The nose of a robotic lawn mower rests on a bought castor. When the nose is lifted, the castor must fall 10 mm by its own weight and so open a switch that stops the blades. This part joins the castor to the chassis and works the switch.

Heights are from the castor's top face with the mower standing:
- castor: M10 stem, 15 long, pointing up; its wheel trails by 30 mm
- two plastic bushes, bore 16, from 0 to 12 and from 27 to 39, with flanges at the outer ends that can serve as stops
- switch: its plunger points at the axis at height 55; held, its tip stands 7.9 mm from the axis, and it has let go once the tip is 1 mm further in
- free room above, to height 80

Load: 350 N upward at the wheel. Wet grass and grit; 10,000 a year.

What matters here is a loose slide and a sure release. I turn the post from stainless 303 bar, 15.8 mm across. With 0.2 mm of play in the bushes it falls freely, and it doesn't rust fast.

The lower end is tapped M10, 18 deep, for the stem. With the wheel trailing, the load bends this hollow end by 350 x 30 = 10,500 N mm, about 32 MPa.

A groove at 49 mm takes an E-clip, which lands on the upper bush's flange after 10 mm. Upward, the castor's own head stops on the lower flange.

The straight side holds the switch while the mower stands. From 61 mm the top is a cone at 30 degrees to the axis, 5 mm long. It reaches the plunger after 6 mm of fall, and the switch has let go after about 8, so a bump of a few millimetres doesn't stop the mower.

CAD program (CadQuery, mm):

```python
"""Castor post."""

import math
import cadquery as cq

DRAFT = 0.6
CASTOR_H = 80
POST_D = 16
POST_L = 66
CASTOR_DROP = 10
POST_PLAY = 0.2
POST_TAP = 18
POST_CAM_L = 5
POST_CAM_ANGLE = 30
TUBE_TOP = 118
E_CLIP_GROOVE = 12
E_CLIP_SLOT = 1.35
E_CLIP_Z = TUBE_TOP + 1 + CASTOR_DROP


def lean(height, angle=DRAFT):
    return abs(height) * math.tan(math.radians(angle))


r, groove = (POST_D - POST_PLAY) / 2, E_CLIP_Z - CASTOR_H

result = (
    cq.Workplane("XZ")
    .polyline([
        (5, 0),
        (r, 0),
        (r, groove),
        (E_CLIP_GROOVE / 2, groove),
        (E_CLIP_GROOVE / 2, groove + E_CLIP_SLOT),
        (r, groove + E_CLIP_SLOT),
        (r, POST_L - POST_CAM_L),
        (r - lean(POST_CAM_L, POST_CAM_ANGLE), POST_L),
        (0, POST_L),
        (0, POST_TAP + 6.5),
        (4.25, POST_TAP + 5),
        (4.25, POST_TAP),
        (5, POST_TAP),
    ])
    .close()
    .revolve(360, (0, 0, 0), (0, 1, 0))
)
```
